A castor plugs into this socket at the end of each stool leg. Measured up from the castor's collar, on which the leg rests, the stem is 10.9 mm in diameter and 22 mm long. It carries a springy ring 2 mm wide, 11.6 mm across when free, centred at 16 mm. The socket is welded into a 3 mm steel plate whose underside is 3 mm above the collar and whose hole is 15.2 mm. One castor takes up to 850 N, with its wheels trailing 22 mm from the stem. It must stay in when the stool is lifted, but come out with a firm pull. We need 100,000 a year.

This is a round part with a stepped outside, so it is turned from S235 tube. A 15 mm spigot drops through the plate's hole and ends at the castor's collar. Above the plate the socket widens to 16 mm, and this shoulder sets its height for welding. It is 23 mm long, 1 mm more than the stem.

The trailing castor bends it with 850 x 22 = 18,700 Nmm. The spigot's section modulus is 235 mm³, which gives 80 MPa.

The 11 mm bore has a 0.6 mm lead-in that closes the ring on its way in. At 16 mm up, the ring opens into a groove 11.8 mm across and stands 0.3 mm into it. The groove's 30° ramps squeeze the ring shut again when the castor is pulled hard; square shoulders would lock it in.

Welding shrinks the bore, so it is reamed afterwards.

CAD program (CadQuery, mm):

```python
"""Stem socket."""

import math
import cadquery as cq

STEM_D = 11
FOOT_Z = 71
GRIP_Z = 87
LEG_FOOT = 74
FOOT_T = 3
SOCKET_D, SPIGOT_D, SOCKET_LENGTH, SOCKET_LEAD = 16, 15, 23, 0.6
CATCH_D, CATCH_W, CATCH_RAMP = 11.8, 1.6, 30  # the groove that the stem's grip ring springs into


def slope(angle):
    return math.tan(math.radians(angle))


def turned(outline):
    """A solid of revolution about Z from (r, z) corners."""
    return cq.Workplane("XZ").polyline(outline).close().revolve(360, (0, 0), (0, 1))


SPIGOT_LENGTH = LEG_FOOT + FOOT_T - FOOT_Z


def catch_outline(bore):
    """The groove in a bore of this size; its ramps let a firm pull draw the caster out."""
    z, half, ramp = GRIP_Z - FOOT_Z, CATCH_W / 2, (CATCH_D - bore) / 2 / slope(CATCH_RAMP)
    return [(bore / 2, z - half - ramp), (CATCH_D / 2, z - half), (CATCH_D / 2, z + half), (bore / 2, z + half + ramp)]


r, spigot, wall = STEM_D / 2, SPIGOT_D / 2, SOCKET_D / 2

result = turned([(r, SOCKET_LENGTH), (wall, SOCKET_LENGTH), (wall, SPIGOT_LENGTH), (spigot, SPIGOT_LENGTH), (spigot, 0),
                 (r + SOCKET_LEAD, 0), (r, SOCKET_LEAD), *catch_outline(STEM_D)])
```
